Four of these hold up the deck that carries our contest robot's mast, so four are needed this year. One drawing should serve every corner.

Heights are from the underside of the cross rail. The cross rail, 0 to 13 mm, lies against the post's front or rear face, depending on the corner. A long runner, 13 to 26 mm, laps the side facing the robot's middle. A 10 mm high cleat laps the opposite side, 150 to 160 mm. Runner and cleat each have a blind 4 mm hole, 6.3 mm deep, in the middle of the lap. The deck's underside is at 160 mm.

A knock at the top of the mast puts 3 N sideways on each post's top and up to 18 N along it, either way. Plugs begin 30 mm below the datum, and leads may pass from 20 mm below it.

Sideways load is what bends a post. From the runner's top to the deck is 134 mm, so 3 N gives 400 N mm, and a 13 mm square pine batten sees about 1 MPa. Its top moves some 0.1 mm, which keeps the mast steady.

I crosscut it to 176 mm. The top meets the deck and the foot hangs 16 mm below the cross rail, clear of the leads and plugs. The post is glued to both the runner and the cross rail, on two faces at right angles, so it is held against leaning either way.

Two blind 4 mm dowel holes, 6.3 mm deep, sit 35.5 and 171 mm from the foot, on opposite faces. Both are on the centreline, so a half turn makes a left post a right one. The cross rail joint has glue only, and that leaves the post free to go front or rear.

The part in CadQuery (millimetres):

```python
"""Tower post, drawn for the left side: +X faces the runner, Z is up.

The origin is the post's middle, 72 mm above the cross rail's underside. RAIL_TOP (that underside), CROSS_TOP, RUNNER_Z, CLEAT_Z, DECK_Z and TOWER_Z are heights from the floor.
"""

import math
import cadquery as cq

BATTEN, STRIP = 13, 10  # planed pine
DOWEL_D = 4
DOWEL_L = 12
POINT = 118  # drill point
RAIL_TOP = 161
CROSS_TOP = RAIL_TOP + BATTEN
RUNNER_Z = CROSS_TOP + BATTEN / 2
TOWER_L, DECK_Z = 176, 321
TOWER_Z = DECK_Z - TOWER_L / 2
CLEAT_Z = DECK_Z - STRIP / 2
RIGHT = 1
LEFT = -1


def drill(face, z, d, depth):
    """A blind hole, with the drill's point, to cut from the post's right or left face."""
    point = d / 2 / math.tan(math.radians(POINT / 2))
    return (
        cq.Workplane("XZ", origin=(face * BATTEN / 2, 0, z))
        .polyline([(0, 0), (0, d / 2), (-face * depth, d / 2), (-face * (depth + point), 0)])
        .close()
        .revolve(360, (0, 0, 0), (1, 0, 0))
    )


result = (
    cq.Workplane("XY")
    .box(BATTEN, BATTEN, TOWER_L)
    .cut(drill(RIGHT, RUNNER_Z - TOWER_Z, DOWEL_D, DOWEL_L / 2 + 0.3))
    .cut(drill(LEFT, CLEAT_Z - TOWER_Z, DOWEL_D, DOWEL_L / 2 + 0.3))
)
```
